Between a robot's narrow column and its wide head, a shell must close the gap and hide the cables. x and y are from the column's middle, y to the rear, z from the column's top plate.

- Top plate: 402 by 110 mm, corners R43. Four 14 mm pillar ends stand on it at x = ±95, y = ±35, each with a 20 mm shoulder at z = 3. They carry the head, which must not rest on this shell.
- Head: underside at z = 160, 746 by 386 mm, its middle at y = 105.
- Cables rise through the plate at x = -40 and 40. The sensor's own cable comes down from the head at x = 0.
- A sensor in the front, at z = 123, looks 15 to 20° below level. It has a 17.4 mm nose and six M3 threads, at ±15 by ±15 mm and ±30 mm across.
- Loads on the deck take all room behind y = 71 up to z = 50.
- 120 a year, with little money for tools.

The shape is a deep funnel with soft corners, needed 120 times a year. I vacuum form it from ABS, 3 mm thick, over one tool. The collar leans out by 3° so that it leaves the tool.

The collar starts at 396 by 104 mm, just inside the plate's edge. The sides spread to 738 mm at the rim. The rear face stays near the column up to z = 80 and only then runs out under the head, so it clears the loads. The front leans by 16.5°, which aims the sensor without a bracket.

The floor has four 14.5 mm holes for the pillars, whose shoulders hold it down, and three 25 mm holes in a row: the outer two for cables, the middle one spare. The front has an 18 mm hole and six of 3.4 mm for the sensor. The rim ends at z = 158.5. That leaves 1.5 mm below the head, so scatter in forming doesn't lift it.

The part in FreeCAD (millimetres):

```python
"""Flare."""

import math
import FreeCAD as App
import Part
from FreeCAD import Vector

CLEAR = {3: 3.4, 4: 4.5, 5: 5.5, 6: 6.6, 8: 9, 10: 11}  # ISO 273 medium
COLUMN_D = 110
COLUMN_Y = -391
COLLAR_W, COLLAR_R, COLLAR_Z, KNEE_R, BEAD = 396, 40, 1410, 30, 3
COLLAR_D = COLUMN_D - 2 * BEAD  # its plate is flush with the column's front and back
KNEE_Z, FLARE_RIM = 1462, 11
REAR_KNEE_Z, REAR_SHOULDER = 1490, (75, 1508)
HEAD_W, HEAD_D, HEAD_R, HEAD_Y, HEAD_Z, HEAD_T = 746, 386, 20, -286, 1570, 3  # the head above
BAND_DRAFT = 3  # collar and rim lean out, to leave the forming tool
HEAD_PILLARS = [(x, y) for x in (-95, 95) for y in (-35, 35)]
SPIGOT_HOLE = 14.5
HEAD_WAYS, WAY_D = [(-40, 0), (0, 0), (40, 0)], 25  # cable holes
EYE_Z, EYE_HOLE, EYE_SCREWS = 1533, 18, [(x, y) for x in (-15, 15) for y in (-15, 15)] + [(-30, 0), (30, 0)]
RIGHT, UP = Vector(1, 0, 0), Vector(0, 0, 1)


def level(z):
    """Placement of a plane (x, y), facing up."""
    return App.Placement(Vector(0, 0, z), App.Rotation())


def drill(plane, spots, d, depth):
    """Cylinders that go down from the plane."""
    return [Part.makeCylinder(d / 2, depth, Vector(x, y, -depth)).transformed(plane.toMatrix()) for x, y in spots]


def corner_arcs(z, side, front, rear, r):
    """The four corners of a level rounded rectangle, counterclockwise from the right rear."""
    x = side - r
    centres = [(x, rear - r), (-x, rear - r), (-x, r - front), (x, r - front)]
    return [Part.makeCircle(r, Vector(cx, cy, z), UP, 90 * i, 90 * i + 90) for i, (cx, cy) in enumerate(centres)]


def cap(arcs):
    edges = []
    for i, arc in enumerate(arcs):
        edges += [Part.makeLine(arcs[i - 1].Vertexes[1].Point, arc.Vertexes[0].Point), arc]
    return Part.Face(Part.Wire(edges))


def ruled_solid(sections):
    """Solid through rounded rectangles, with flat sides as true planes."""
    levels = [corner_arcs(*section) for section in sections]
    faces = [cap(levels[0]), cap(levels[-1])]
    for lower, upper in zip(levels, levels[1:]):
        for i in range(4):
            low, high = lower[i], upper[i]
            start, end = low.Vertexes[0].Point, high.Vertexes[0].Point
            before, above = lower[i - 1].Vertexes[1].Point, upper[i - 1].Vertexes[1].Point
            faces.append(Part.Face(Part.makePolygon([before, start, end, above, before])))
            if abs(low.Curve.Radius - high.Curve.Radius) > 1e-6:  # drafted corner, a cone about its centre
                faces.append(Part.makeLine(start, end).revolve(low.Curve.Center, UP, 90))
            else:
                faces.append(Part.makeRuledSurface(low, high))
    skin = Part.makeCompound(faces)
    skin.sewShape()
    return Part.makeSolid(skin.Shells[0])


def drafted(z0, z1, w, l, r, taper):
    grow = (z1 - z0) * math.tan(math.radians(-taper))
    return ruled_solid([(z0, w / 2, l / 2, l / 2, r),
                        (z1, w / 2 + grow, l / 2 + grow, l / 2 + grow, r + grow)])


def edges_at(part, z):
    return [e for e in part.Edges if abs(e.BoundBox.ZMin - z) + abs(e.BoundBox.ZMax - z) < 0.01]


HEAD_OFFSET = COLUMN_Y - HEAD_Y
FLARE_H, FLARE_IN, FLARE_GAP, LEAN = HEAD_Z - COLLAR_Z, 4.5, 1.5, math.radians(BAND_DRAFT)  # the head seats on the pillars, clear of the formed rim and its scatter of 1.25
RIM_Z = FLARE_H - FLARE_RIM


def flare_face(collar, knee, reach, top=HEAD_Z - FLARE_RIM):
    """One face of the flare: how far out it starts, at what height, and how it leans."""
    foot = collar + (knee - COLLAR_Z) * math.tan(LEAN)
    return foot, knee - COLLAR_Z, math.atan2(reach - foot, top - knee)


FLARE_SIDE, FLARE_FRONT = flare_face(COLLAR_W / 2, KNEE_Z, HEAD_W / 2 - FLARE_IN), flare_face(COLLAR_D / 2, KNEE_Z, HEAD_D / 2 + HEAD_OFFSET - FLARE_IN)
FLARE_NAPE = flare_face(COLLAR_D / 2, REAR_KNEE_Z, *REAR_SHOULDER)
FLARE_REAR = (REAR_SHOULDER[0], REAR_SHOULDER[1] - COLLAR_Z, math.atan2(HEAD_D / 2 - HEAD_OFFSET - FLARE_IN - REAR_SHOULDER[0], HEAD_Z - FLARE_RIM - REAR_SHOULDER[1]))


def flare_reach(face, z, wall=0):
    foot, knee, lean = face
    return foot + (z - knee) * math.tan(lean) - wall / math.cos(lean)


def flare_body(wall=0, above=0):
    """Collar, flare and rim as a solid, with z = 0 on the collar plate; with wall, the room in it."""
    root, rim, inset = KNEE_Z - COLLAR_Z - 10, RIM_Z + 0.6 * wall, wall * (1 / math.cos(LEAN) - math.tan(LEAN))
    faces, grow = (FLARE_SIDE, FLARE_FRONT, FLARE_REAR), (FLARE_RIM + above) * math.tan(LEAN) - wall
    shoulder = FLARE_REAR[1] + wall * (1 / math.cos(FLARE_REAR[2]) - 1 / math.cos(FLARE_NAPE[2])) / (math.tan(FLARE_REAR[2]) - math.tan(FLARE_NAPE[2]))
    sections = {**{z: [flare_reach(face, z, wall) for face in (FLARE_SIDE, FLARE_FRONT, FLARE_NAPE)] for z in (root, shoulder)},
                rim: [max(flare_reach(face, rim, wall), flare_reach(face, RIM_Z) - wall) for face in faces],
                FLARE_H + above: [flare_reach(face, RIM_Z) + grow for face in faces]}
    funnel = ruled_solid([(z, side, front, rear, HEAD_R - wall) for z, (side, front, rear) in sections.items()])
    collar = drafted(wall, RIM_Z - 50, COLLAR_W - 2 * inset, COLLAR_D - 2 * inset, COLLAR_R - inset, -BAND_DRAFT)
    body = funnel.fuse(collar).removeSplitter()
    knee = [e for e in body.Edges if e.BoundBox.ZMin > root - 10 and e.BoundBox.ZMax < REAR_KNEE_Z - COLLAR_Z + 10]
    body = body.makeFillet(KNEE_R + wall, knee)
    return body.makeFillet(2 * HEAD_T - wall, edges_at(body, wall) + edges_at(body, rim))


EYE = App.Placement(Vector(0, -flare_reach(FLARE_FRONT, EYE_Z - COLLAR_Z), EYE_Z - COLLAR_Z),
                    App.Rotation(RIGHT, 90 + math.degrees(FLARE_FRONT[2])))  # faces out of the front

flare = flare_body(0, -FLARE_GAP).cut(flare_body(HEAD_T, 1))
holes = drill(level(HEAD_T), HEAD_PILLARS, SPIGOT_HOLE, HEAD_T)
holes += drill(level(HEAD_T), HEAD_WAYS, WAY_D, HEAD_T)
holes += drill(EYE, [(0, 0)], EYE_HOLE, 2 * HEAD_T)
holes += drill(EYE, EYE_SCREWS, CLEAR[3], 2 * HEAD_T)

result = flare.cut(holes)
Part.show(result)
```
